An operator in gloves turns an M6 lead screw by hand, in the rain, to raise or lower a camera platform of about 17 kg until it balances. The screw stands 10 mm out of the lower face of a guide bar that is 12 mm thick, with the screw in its middle, and the platform's leg, which runs beside the bar 6 mm from the screw's axis, comes down level with that face at its lowest; the piece must turn the screw, keep it from rising and never come loose, and ten are needed a year.

This is a small round grip, turned, tapped and parted off from aluminium bar. Its M6 thread is 10 mm deep, all that the screw offers, and is bonded so that it can't unscrew.

Lifting 170 N on an M6 thread takes roughly 0.2 x 170 x 6 = 200 N mm, and friction where the screw bears adds perhaps half as much. On a 24 mm grip that is about 25 N at the rim, which gloved fingers manage.

The neck is 12 mm across, as wide as the bar, and bears on its lower face. It is 6 mm high. Without it the grip would touch the platform's leg at the bottom of its travel, since the leg passes only 6 mm from the axis. The ends of the grip are chamfered by 2 and 3 mm.

CAD program (build123d, mm):

```python
"""Balance knob, drawn upside down: z = 0 bears on the guide bar's lower face, and z points down from it."""

from build123d import *

KNOB_D = 24
KNOB_H = 17
PITCH = {3: 0.5, 4: 0.7, 5: 0.8, 6: 1, 8: 1.25, 10: 1.5, 12: 1.75}
UP = (0, 0, 1)
DOWN = (0, 0, -1)
UNDER = (Align.CENTER, Align.CENTER, Align.MAX)


def seat(point, up=UP):
    """A place on a face, with z out of the face."""
    return Plane(point, z_dir=up).location


def holes(points, d, depth, up=UP):
    with Locations(*[seat(p, up) for p in points]):
        Cylinder(d / 2, depth, align=UNDER, mode=Mode.SUBTRACT)


def tapped(points, d, depth, up=UP):
    """Blind threads, with the tap drill's run-out under them."""
    holes(points, d, depth, up)
    holes(points, round(d - PITCH[d], 1), depth + 3 * PITCH[d], up)


def turned(*points):
    """The half section of a round piece from (radius, z) or (radius, z, chamfer)."""
    with BuildSketch(Plane.XZ) as section:
        Polygon(*[p[:2] for p in points], align=None)
        for r, z, size in (p for p in points if len(p) == 3):
            chamfer(vertices().sort_by_distance((r, z, 0))[0], size)
    return section.sketch


with BuildPart() as knob:
    revolve(turned((0, 0), (6, 0, 0.5), (6, 6), (KNOB_D / 2, 6, 2), (KNOB_D / 2, KNOB_H, 3), (0, KNOB_H)), Axis.Z)
    tapped([(0, 0, 0)], 6, 10, DOWN)

result = knob.part
```
